The lowest structural member of a 71 kg (laden) indoor robot lies 26 mm above the floor, inside a rim of 428 × 514 mm. Positions are (x right, y forward) from the drive axle's middle.

- **Screwed on:** eight M6 posts at (±188, ±120) and (±100, ±66); two bridges, M5 at x ±55, y ±103.5 and ±236.5; two wheel-arm pivots, M5 at x ±136, y 49 and 103; M6 rubber stops at (±136, −42); and, with M4, the rim at (±190, ±95) and (±20, ±238), the battery's strap at (±88, ±18) and its tray at (±88, ±46), the charging contacts' block at (±51, −170) and an earthing chain at (0, −132).
- **Passing through:** 165 × 45 wheels at x ±186, removed downward with their axles, which reach in to x ±119; a 150 × 180 battery at the centre, from below, on a tray with a 2 mm lip at each end; castors swivelling within 61 mm of (±128, ±178), the front pair also moving 4 mm back; charging contacts, 70 × 71 about (0, −180); a key to the wheel clamps at (±136, ±18).

Each pivot pushes up with 300 N, the rear bridge with up to 200 N in all, on a ramp. 3,000 a year.

So much passes through this plate that what remains is a web. Beside the castors the bridges stiffen it, so the axle line sets the thickness. There, battery opening and key openings leave two strips 41.5 mm wide, or 37.5 where a small bracket's 4 mm thread crosses each. The rear bridge's 200 N, 200 mm behind, bends them with 40 N m at most. In 4 mm steel that is 40,000 / (75 × 4² / 6) = 200 MPa, below S235's yield, even if the posts above shared nothing.

A flat sheet, laser-cut, gives all the openings in one pass. The threads for stops and small brackets are then tapped in a jig; 4 mm gives an M6 four turns.

The wheel openings are 168 mm long and run out through the plate's edge. The battery's is 153 × 187, with room for its tray's lips. The front castors' holes are 126 mm across, the rear ones' 122. Edges are broken, so that powder coating holds there and hands and cables aren't cut.

The part in CadQuery (millimetres):

```python
"""Bottom plate."""

import cadquery as cq

SIDES = (1, -1)  # right, left
FRONT, REAR = 1, -1
CLEAR = {2: 2.4, 3: 3.4, 4: 4.5, 5: 5.5, 6: 6.6}  # clearance holes, ISO 273 medium
PLATE_T = 4
TRACK = 372
TYRE_D = 165
ARM_X = 136
PIVOT_Y = 76
CLEVIS_SCREW_Y = 27
DROOP_BUFFER_Y = -42
CASTOR_X = 128
CASTOR_Y = 178
CASTOR_ROOM, CASTOR_ROCK = 61, 4  # the radius that a castor swivels in; a front one comes so far back with its rocker
BRIDGE_Y = 170
BRIDGE_HALF = 51.5
BRIDGE_SCREW = (55, 15)
BATTERY = (150, 180, 100)
TRAY_T = 2
TRAY_SCREW = (88, 46)
STRAP_SCREW = (88, 18)
CONTACT_Y = -170
CONTACT_SCREW_X = 51


def both(*spots):
    """Each spot on the right side and on the left."""
    return [(s * x, *rest) for x, *rest in spots for s in SIDES]


def corners(x, y):
    return both((x, y), (x, -y))


DECK_POSTS = corners(188, 120) + corners(100, 66)
RIM_TABS = corners(190, 95) + corners(20, 238)
CHAIN_AT = (0, -132)


def mirrored(half):
    """A whole outline from the corners of its right half."""
    return [*half, *((-x, y) for x, y in reversed(half))]


def windows(w, h, r, *spots):
    return cq.Workplane("XY").pushPoints(spots).rect(w, h).extrude(PLATE_T).edges("|Z").fillet(r)


BRIDGE_SCREWS = [(x, e * BRIDGE_Y + s * (BRIDGE_HALF + BRIDGE_SCREW[1])) for e in (FRONT, REAR) for s in SIDES for x, in both(BRIDGE_SCREW[:1])]
CLEVIS_SCREWS = both(*((ARM_X, PIVOT_Y + s * CLEVIS_SCREW_Y) for s in SIDES))

result = (
    cq.Workplane("XY")
    .polyline(mirrored([(85, -246), (201, -135), (201, 135), (85, 246)]))
    .close()
    .extrude(PLATE_T)
    .edges("|Z")
    .fillet(8)
    .pushPoints(both((CASTOR_X, -CASTOR_Y)))
    .circle(CASTOR_ROOM)
    .cutBlind(PLATE_T)
    .pushPoints(both((CASTOR_X, CASTOR_Y - CASTOR_ROCK / 2)))
    .circle(CASTOR_ROOM + CASTOR_ROCK / 2)
    .cutBlind(PLATE_T)
    .cut(windows(110, TYRE_D + 3, 10, *both((TRACK / 2 + 27, 0))))  # the hub motors come out downward
    .cut(windows(60, 48, 5, *both((ARM_X + 12, 0))))  # a key reaches the axle clamps here
    .cut(windows(86, 78, 5, (0, CONTACT_Y - 11)))
    .cut(windows(BATTERY[0] + 3, BATTERY[1] + 2 * TRAY_T + 3, 3, (0, 0)))  # the battery comes out downward too
    .pushPoints(DECK_POSTS)
    .circle(CLEAR[6] / 2)
    .cutBlind(PLATE_T)
    .pushPoints(BRIDGE_SCREWS + CLEVIS_SCREWS)
    .circle(CLEAR[5] / 2)
    .cutBlind(PLATE_T)
    # A whole 2, 3, 4, 5 or 6 is a tapped hole.
    .pushPoints(both((ARM_X, DROOP_BUFFER_Y)))
    .circle(6 / 2)
    .cutBlind(PLATE_T)
    .pushPoints([*RIM_TABS, *corners(*STRAP_SCREW), *corners(*TRAY_SCREW), *both((CONTACT_SCREW_X, CONTACT_Y)), CHAIN_AT])
    .circle(4 / 2)
    .cutBlind(PLATE_T)
)
```
